Inside a small water-jet drive, a replaceable liner surrounds the impeller. The craft floats so high that the deck half of the intake stands in air.

- Datum: drive axis, z = 0 at the outlet, forward positive.
- Duct: radius 54.0 at z 151, widening 0.6° astern. Free from z 94 (nozzle) to 143.5, where 15 of 16 ribs, 3.1 mm thick there, end; the last, 78.75° to starboard of the keel, ends at z 147.
- Impeller: radius 50.8, blades from z 105 to 123, hub radius about 30 up to z 129.
- Motor: radius 27. Fixed from z 140 to 149, turning below z 139.
- Five 18 mm inlet ports in the duct's keel side, at z 132, 22.5° apart.
- Let in 12 l/s, but no air from above the axis.
- Keep children's fingers off the blades, to ISO 13857.
- It must fit one way only.
- Sand and sea water; straight-pull tool; 4,000 a year.

The liner has to be wear ring, air shield and finger guard at once, so I mould all three in ASA. Its 2 mm wall leaves about 1 mm at the blade tips.

A hood closes the deck half down to 3 mm below the axis. Its collar has a seat of 29 mm radius round the fixed part of the motor. That 2 mm gap squeezes a 2.5 mm O-ring by 20%, and a small bead keeps the ring in.

On the keel side two rings and a shroud leave gaps under 6 mm, with their outer face 20 mm ahead of the blades. The side ports are much nearer to the blades, so combs with 3.9 mm slots stand behind them. The slots are open at the top, which lets the tool pull straight.

The crown is notched for every rib but the short one. Turned any other way, the liner stands 3.2 mm proud and the nozzle won't close.

The part in FreeCAD (millimetres):

```python
"""Duct liner. Wear ring round the impeller, shut in between the ribs and the nozzle. Ahead of the blades a hood shuts its deck half, which stands
out of the water, against air."""

import FreeCAD as App
import Part
from FreeCAD import Vector
from math import radians, tan

DRAFT = 0.6  # degrees, injection mouldings
LEAN = tan(radians(DRAFT))
SLEEVE_R = 50
DUCT_TOP = 151
DUCT_BORE = 54
RIBS = 16
RIB_END = 143.5
DUCT_SCREWS = 6
LEAD_IN = 0.5
LAND_W, FIT_RELIEF = 8, 0.45  # spigots bear on a land at each screw and are relieved between
KEEL_PORTS, KEEL_PORT_D, KEEL_PORT_Z = 5, 18, 132  # more intake on the duct's underside, one port behind each of the deepest slots
LINER_FOOT, LINER_TOP, LINER_WALL = 94.3, RIB_END - 0.3, 2
HOOD_EDGE = 3  # the hood shuts the duct from the deck side to this far under the axis
HOOD_SEAT_R, HOOD_SEAT_Z, HOOD_COLLAR_TOP, HOOD_BEAD = 29, 141, 145, 0.2  # an O-ring seals it on the motor's fixed base
GUARD_RINGS, GUARD_T, GUARD_H = (37.6, 44.9), 1.5, 6  # three gaps under 6, 20 ahead of the blades: ISO 13857, children too
COMB_SLOTS, COMB_SLOT, COMB_PITCH = 3, 3.9, 5.7  # a comb guards each keel port, with gaps under 4
COMB_FACE, COMB_LEAN = 51, 3  # its flat inner face: distance from the axis at the sill, and degrees that it leans in
SHROUD_BORE, SHROUD_END = 27.8, 130.5  # the innermost ring covers the motor's turning bell
CROWN_TOP, CROWN_SLOT = 146.7, 3.6  # notched for the ribs, but for a short one, which clocks the liner
NOZZLE_PLAY = 0.12
RING_D = 2.5


def duct_bore(z):
    return DUCT_BORE + (DUCT_TOP - z) * LEAN


def liner_r(z):
    return duct_bore(z) - NOZZLE_PLAY - FIT_RELIEF


RIB_PITCH = 360 / RIBS
RIB_PLACES = [(k + 0.5) * RIB_PITCH for k in range(RIBS)]  # degrees about z
KEEL_START = 90 - RIB_PITCH * (KEEL_PORTS - 1) / 2
KEEL_PLACES = [KEEL_START + k * RIB_PITCH for k in range(KEEL_PORTS)]
COMB_SILL = KEEL_PORT_Z - KEEL_PORT_D / 2


def placed(shape, angles):
    """Copies of a shape, turned about z."""
    return [shape.rotated(Vector(0, 0, 0), Vector(0, 0, 1), angle) for angle in angles]


def prism(along, *points):
    """A flat outline, extruded."""
    corners = [Vector(*p) for p in points]
    return Part.Face(Part.makePolygon(corners + corners[:1])).extrude(along)


def turned(*points):
    """A body of revolution about z, from (radius, z) points."""
    corners = [Vector(r, 0, z) for r, z in points]
    return Part.Face(Part.makePolygon(corners + corners[:1])).revolve(Vector(0, 0, 0), Vector(0, 0, 1), 360)


def tapered_bar(x, y, length, width, z, height, taper):
    """A bar from x outwards, centred on y, that narrows on all sides from z over its height."""
    wires = []
    for inset, level in ((0, z), (abs(height) * tan(radians(taper)), z + height)):
        x1, x2 = x + inset, x + length - inset
        y1, y2 = y - width / 2 + inset, y + width / 2 - inset
        wires.append(Part.makePolygon([Vector(x1, y1, level), Vector(x2, y1, level), Vector(x2, y2, level), Vector(x1, y2, level), Vector(x1, y1, level)]))
    return Part.makeLoft(wires, True, True)


def lands(count, start, span, z, height):
    """Strips round a thruster, one at each screw."""
    strip = tapered_bar(SLEEVE_R - 10, 0, 20, LAND_W, z, height, DRAFT)
    return placed(strip, [start + k * span / count for k in range(count)])


def comb_slots():
    """Through the liner's wall behind each keel port, and open at its top."""
    slots = []
    for k in range(COMB_SLOTS):
        y = (k - (COMB_SLOTS - 1) / 2) * COMB_PITCH
        slot = tapered_bar(COMB_FACE - 2 * LINER_WALL, y, 4 * LINER_WALL, COMB_SLOT, LINER_TOP, COMB_SILL - LINER_TOP, DRAFT)
        slots += placed(slot, KEEL_PLACES)
    return slots


foot, top, collar = liner_r(LINER_FOOT), liner_r(LINER_TOP), HOOD_SEAT_R + LINER_WALL
half, under, wall, ring_top = GUARD_T / 2, LINER_TOP - GUARD_H, top - LINER_WALL / 2, HOOD_SEAT_Z + RING_D
guard_lean = tan(radians(1))

liner = turned((foot - LINER_WALL, LINER_FOOT), (foot, LINER_FOOT), (top, LINER_TOP), (top - LINER_WALL, LINER_TOP))
relief = turned((foot - 1, LINER_FOOT), (foot + FIT_RELIEF, LINER_FOOT), (liner_r(under) + FIT_RELIEF, under), (top - 1, LINER_TOP - 1))
liner = liner.multiFuse([relief.common(land) for land in lands(DUCT_SCREWS, 90, 360, LINER_FOOT, LINER_TOP)]).removeSplitter()

# the wall is flat inside, and thicker, at each comb
comb_top = COMB_FACE - (LINER_TOP - COMB_SILL) * tan(radians(COMB_LEAN))
flat = Part.makeCylinder(wall, LINER_TOP - COMB_SILL, Vector(0, 0, COMB_SILL)).rotated(Vector(0, 0, 0), Vector(0, 0, 1), 180)
flat = flat.common(prism(Vector(0, 2 * top, 0), (COMB_FACE, -top, COMB_SILL), (top + 5, -top, COMB_SILL), (top + 5, -top, LINER_TOP), (comb_top, -top, LINER_TOP)))
liner = liner.multiFuse(placed(flat, KEEL_PLACES)).removeSplitter()
liner = liner.cut(comb_slots())

# shroud, and the collar with the seat of the O-ring, which a bead keeps in
shroud = turned((SHROUD_BORE + 0.15, SHROUD_END), (SHROUD_BORE + GUARD_T - 0.15, SHROUD_END), (SHROUD_BORE + GUARD_T, under), (collar - 0.05, HOOD_SEAT_Z - 1), (collar, LINER_TOP),
                (collar - 0.05, HOOD_COLLAR_TOP), (HOOD_SEAT_R + LEAD_IN, HOOD_COLLAR_TOP), (HOOD_SEAT_R - HOOD_BEAD, ring_top + 0.3), (HOOD_SEAT_R, ring_top - 0.3),
                (HOOD_SEAT_R, HOOD_SEAT_Z), (SHROUD_BORE, HOOD_SEAT_Z))

# hood
hood_under = LINER_TOP - LINER_WALL
hood = turned((collar - 1, hood_under), (wall, hood_under), (wall, LINER_TOP), (collar - 1, LINER_TOP))
hood = hood.common(prism(Vector(120, 0, 0), (-60, -60, hood_under), (-60, HOOD_EDGE - LINER_WALL * guard_lean, hood_under), (-60, HOOD_EDGE, LINER_TOP), (-60, -60, LINER_TOP)))
liner = liner.multiFuse([shroud, hood]).removeSplitter()
rims = [e for e in liner.Edges if isinstance(e.Curve, Part.Circle) and abs(e.CenterOfMass.z - hood_under) < 0.1]
liner = liner.makeFillet(LINER_WALL / 2, rims)

# the guard's rings end under the hood
ring_end, inset = HOOD_EDGE - LINER_WALL, GUARD_H * guard_lean
keel_side = prism(Vector(120, 0, 0), (-60, ring_end + inset, under), (-60, 60, under), (-60, 60, LINER_TOP), (-60, ring_end, LINER_TOP))
rings = []
for r in GUARD_RINGS:
    ring = turned((r - half + inset, under), (r + half - inset, under), (r + half, LINER_TOP), (r - half, LINER_TOP))
    rings.append(ring.common(keel_side))
liner = liner.multiFuse(rings).removeSplitter()

# spokes, each in the lee of a rib, and ties to the combs' teeth
spoke = tapered_bar(collar - 1, 0, wall - collar + 1, GUARD_T, LINER_TOP, 1 - GUARD_H, 1)
bars = placed(spoke, RIB_PLACES[:RIBS // 2])
for k in range(COMB_SLOTS - 1):
    y = (k - (COMB_SLOTS - 2) / 2) * COMB_PITCH
    tie = tapered_bar(GUARD_RINGS[-1], y, wall - GUARD_RINGS[-1], GUARD_T, LINER_TOP, 1 - GUARD_H, 1)
    bars += placed(tie, KEEL_PLACES)
liner = liner.multiFuse(bars).removeSplitter()

# it goes home only with the hood on the deck side; else the liner holds the nozzle open
crown = turned((top - LINER_WALL, LINER_TOP), (top, LINER_TOP), (top - 0.2, CROWN_TOP), (top - LINER_WALL + 0.2, CROWN_TOP))
slot, flare, x = CROWN_SLOT / 2, CROWN_TOP - 2, top - 2 * LINER_WALL
notch = prism(Vector(3 * LINER_WALL, 0, 0), (x, slot, LINER_TOP), (x, slot + 0.05, flare), (x, slot + 2.5, CROWN_TOP),
              (x, -slot - 2.5, CROWN_TOP), (x, -slot - 0.05, flare), (x, -slot, LINER_TOP))
crown = crown.cut(placed(notch, RIB_PLACES[1:]))
# the combs stay open at the top
width = top * radians(RIB_PITCH)
gap = Part.makeBox(4 * LINER_WALL, width, CROWN_TOP, Vector(top - 2 * LINER_WALL, -width / 2, 0))
crown = crown.cut(placed(gap, KEEL_PLACES))

result = liner.fuse(crown).removeSplitter()
Part.show(result)
```
